The robot's face is a black, bowl-shaped recess, and it wants a raised rib up its middle. This is trim: it carries only knocks from hands and parcels, but it mustn't come off in rain or sun. Heights are from the floor, y runs rearward. The recess is part of a sphere of radius 238 mm, centred on the robot's middle plane at y -325, height 748. A status lamp below reaches up to height 537, and the camera's opening begins at 649; keep clear of both. Behind the surface at height 572 is a boss with a 2.7 mm pilot hole, square to the sphere and 12 mm deep, for a 3.5 x 19 tapping screw. Make two a year, one per robot.

The back has to fit a sphere, which rules out a strip of bent sheet. A print in PA12 takes the double curve directly. I give the back a radius of 237.9 mm, leaving 0.1 for glue.

The rib is 40 mm wide and its back runs from height 545 to 642, clear of lamp and camera. It is 11 mm thick along a raised band in the middle and 8 beside it, and thins to 7 at the long edges, since its front is straight across and its back is round. The long edges are rounded.

Glue holds it along its length, and one screw secures it if the glue ages. The screw's head sits 3 mm below the band, on 8 mm of material, so 11 of its 19 mm grip the boss. A round recess, 16 mm across and 4 deep, lies below the screw.

It is painted black, with the back masked. The recess is a painted PA12 print too, and is masked where the rib will lie, so that the glue has bare plastic on both sides.

CAD program (CadQuery, mm):

```python
"""Spine."""

import math
import cadquery as cq

LEFT = (1, 0, 0)
BOND = 0.1
DISH_R, DISH_Y, DISH_Z = 238, -325, 748  # sphere of the recess
SPINE_W, SPINE_T, SPINE_Z, SPINE_SCREW_Z = 40, 11, (545, 642), 572
DIMPLE_Z, DIMPLE_D, DIMPLE_DEPTH = 556, 16, 4  # round recess in the spine's foot


def dish(grow=0):
    return cq.Workplane("XY", origin=(0, DISH_Y, DISH_Z)).sphere(DISH_R + grow)


def spine_seat(over, z=SPINE_SCREW_Z):
    """The place of the spine's screw, or another on its middle, so far over the dish."""
    down = math.asin((DISH_Z - z) / DISH_R)
    way = cq.Vector(0, -math.cos(down), math.sin(down))
    return cq.Plane(cq.Vector(0, DISH_Y, DISH_Z) - way * (DISH_R - over), LEFT, way)


half = SPINE_W / 2
inner = DISH_R - SPINE_T
section = (
    cq.Sketch()
    .polygon([
        (-half, DISH_R + 5),
        (-half, inner + 3),
        (-7, inner + 3),
        (-5, inner),
        (5, inner),
        (7, inner + 3),
        (half, inner + 3),
        (half, DISH_R + 5),
        (-half, DISH_R + 5),
    ])
    .vertices("(<X or >X) and (not >Y)")
    .fillet(3)
    .reset()
    .vertices("<Y")
    .fillet(1)
    .reset()
)
foot, head = (math.asin((DISH_Z - z) / DISH_R) for z in SPINE_Z)
foot_plane = cq.Plane((0, DISH_Y, DISH_Z), LEFT, (0, math.sin(foot), math.cos(foot)))

spine = (
    cq.Workplane(foot_plane)
    .placeSketch(section)
    .revolve(math.degrees(foot - head), (0, 0, 0), (1, 0, 0))
    .intersect(dish(-BOND))
)
spine = spine.copyWorkplane(cq.Workplane(spine_seat(SPINE_T + 1))).cboreHole(3.9, 7.6, 4, 15)
dimple = cq.Workplane(spine_seat(SPINE_T - DIMPLE_DEPTH, DIMPLE_Z)).circle(DIMPLE_D / 2).extrude(SPINE_T)

result = spine.cut(dimple)
```
